- Joins a reducer in a robot's elbow to the forearm and turns with it, up to 273°/s.
- Datum: the reducer's output face z = 0, z forward.
- Reducer: output 97 mm across, twelve M5 threads on a 72 circle. Its hollow shaft, 44 across, stands 1 mm proud and spins faster.
- A cable tube, 32 across, is pressed in on the axis from behind.
- Ball bearing 100 x 125 x 13 at z 123.5 to 136.5, fixed in the housing; lip seal 100 x 130 x 12 from there to 148.5, its main lip toward the bearing, a dust lip in front. The spindle goes in from the front.
- Forearm: recess 148 H7 from z = 149.5 to its floor at 166.5. M6 screws from the front on a 136 circle, in six pairs 60° apart, the first at 30°, each ±8°. A 6 mm dowel at radius 66, 0°; a 4 mm setting pin at radius 70, 150°.
- Peak loads: 1500 N m bending, 216 N m twist.
- 300 a year; six leads, one of them an air hose, pass through.

A rubber lip and a sliding bearing ring both run on this part, so I choose ductile iron, which wears better than cast aluminium. It is cast in sand close to shape and turned all over.

The barrel is 100 mm outside and 88 inside. At the thinnest turned place, 99.6 mm, the section modulus is 37.9 cm³, so 1500 N m gives about 40 MPa. The bearing seat is 0.02 mm under size: the ring slides, and fitting the spindle puts no press force through the balls.

The back end passes through the seal's lips on its way in, so its edge is rounded to 1 mm and polished: a 0.5 mm chamfer would leave a sharp corner at 98.6 mm that can cut them. The spindle enters from the seal's closed side and spreads the main lip ahead of it, so it needs no long cone, but the dust lip asks for this radius. The rim round the 97 mm recess is 1.3 mm thick. The recess's own chamfer is therefore only 0.2 mm, which leaves 0.1 mm of flat beside the radius; one of 0.5 mm would run into it. The 0.19 mm step up to the bearing seat follows through the lips, and its edges are polished too. The lips are greased before the spindle goes in.

At the back is a 10 mm wall with a 2 mm deep recess that centres on the reducer. A smaller recess clears the proud shaft, and a 32 mm bore takes the cable tube. The M5 heads lie inside the 88 bore, where a long key reaches them from the front. The front flange is 16 mm thick, which gives the M6 screws 14 mm of thread.

The model, in OpenSCAD:

```openscad
// J4 spindle.

$fn = 96;
eps = 0.01;

LEAD_IN = 0.5;  // chamfer at bores, spigots and shaft ends
WIDE_PILOT_PLAY = 0.1;
RING_SLIP = 0.02;
M5_CLEARANCE = 5.5;
DRILL_POINT = 140;  // carbide drills on the machines

// The strain wave unit's output, which the spindle is screwed to
GEAR_OUTPUT_Z = 25;
GEAR_OUTPUT_D = 97;
GEAR_SHAFT = 44;
OUTPUT_SCREWS = [72, 12];  // circle, count
SPINDLE_WALL = 10;         // grip of the output screws

WRIST_PIN = 4;
J4_ZERO = [70, 150];  // radius, angle
J4_SEAT = 64.5;
J4_BEARING_BORE = 100;
SPINDLE_BORE = 88;
SPINDLE_FLANGE = [148, 16];  // diameter, thickness
TUBE_END = 32;  // pressed end of the J4 tube
TUBE_ROOT = -110;
ROOT_POCKETS = [6, 30];        // count, first angle
ROOT_SCREWS = [136, 8, 6];     // circle, spread to each side of a pocket, thread
ROOT_DOWEL = [66, 6, 8];       // radius, diameter, depth
LIP_EDGE = 1;       // radius of the polished edge that spreads the seal's lips
RECESS_LEAD = 0.2;  // chamfer of the recess inside it

SPINDLE_START = -2;
SPINDLE_LENGTH = J4_SEAT - GEAR_OUTPUT_Z - TUBE_ROOT + 1 + SPINDLE_FLANGE[1];
FLANGE_Z = SPINDLE_LENGTH - SPINDLE_FLANGE[1];
SEAT_Z = SPINDLE_LENGTH - 48;

// Radii outside
body_r = (J4_BEARING_BORE - 0.4) / 2;
seat_r = (J4_BEARING_BORE - RING_SLIP) / 2;
flange_r = (SPINDLE_FLANGE[0] - WIDE_PILOT_PLAY) / 2;

// Radii inside
recess_r = GEAR_OUTPUT_D / 2;
shaft_r = (GEAR_SHAFT + 4) / 2;
tube_r = TUBE_END / 2;
bore_r = SPINDLE_BORE / 2;


// Places children on a circle.
module polar(r, angle) {
    rotate([0, 0, angle]) translate([r, 0, 0]) children();
}

// A hole down from z = 0 through a wall.
module through_hole(d, depth) {
    translate([0, 0, -depth - eps]) cylinder(d = d, h = depth + 2 * eps);
}

// A blind hole down from z = 0, reamed to depth, with the drill's end below.
module reamed_hole(d, depth) {
    drill_r = (d - 0.2) / 2;
    drill_depth = depth + 2;
    rotate_extrude()
        polygon([
            [0, eps], [d / 2, eps], [d / 2, -depth],
            [drill_r, -depth], [drill_r, -drill_depth],
            [0, -drill_depth - drill_r / tan(DRILL_POINT / 2)]
        ]);
}

module spindle_shape() {
    outside = [
        for (a = [-90 : 5 : 0])
            [body_r - LIP_EDGE + LIP_EDGE * cos(a), SPINDLE_START + LIP_EDGE + LIP_EDGE * sin(a)],
        [body_r, SEAT_Z],
        [seat_r, SEAT_Z + seat_r - body_r],
        [seat_r, FLANGE_Z],
        [flange_r - LEAD_IN, FLANGE_Z],
        [flange_r, FLANGE_Z + LEAD_IN],
        [flange_r, SPINDLE_LENGTH - LEAD_IN],
        [flange_r - LEAD_IN, SPINDLE_LENGTH]
    ];
    // from the front end back
    inside = [
        [bore_r + LEAD_IN, SPINDLE_LENGTH],
        [bore_r, SPINDLE_LENGTH - LEAD_IN],
        [bore_r, SPINDLE_WALL],
        [tube_r + LEAD_IN, SPINDLE_WALL],
        [tube_r, SPINDLE_WALL - LEAD_IN],
        [tube_r, 2 + LEAD_IN],
        [tube_r + LEAD_IN, 2],
        [shaft_r, 2],
        [shaft_r, LEAD_IN],
        [shaft_r + LEAD_IN, 0],
        [recess_r, 0],
        [recess_r, SPINDLE_START + RECESS_LEAD],
        [recess_r + RECESS_LEAD, SPINDLE_START]
    ];
    rotate_extrude($fn = 360) polygon(concat(outside, inside));
}

module spindle_rear() {
    translate([0, 0, SPINDLE_WALL])
        for (k = [0 : OUTPUT_SCREWS[1] - 1])
            polar(OUTPUT_SCREWS[0] / 2, (180 + 360 * k) / OUTPUT_SCREWS[1])
                through_hole(M5_CLEARANCE, SPINDLE_WALL);
}

module spindle_front() {
    translate([0, 0, SPINDLE_LENGTH]) {
        for (k = [0 : ROOT_POCKETS[0] - 1], way = [1, -1])
            polar(ROOT_SCREWS[0] / 2, ROOT_POCKETS[1] + 360 * k / ROOT_POCKETS[0] + way * ROOT_SCREWS[1])
                through_hole(ROOT_SCREWS[2], SPINDLE_FLANGE[1]);
        polar(ROOT_DOWEL[0], 0) reamed_hole(ROOT_DOWEL[1], ROOT_DOWEL[2]);
        polar(J4_ZERO[0], J4_ZERO[1]) through_hole(WRIST_PIN, SPINDLE_FLANGE[1]);
    }
}

difference() {
    spindle_shape();
    spindle_rear();
    spindle_front();
}
```
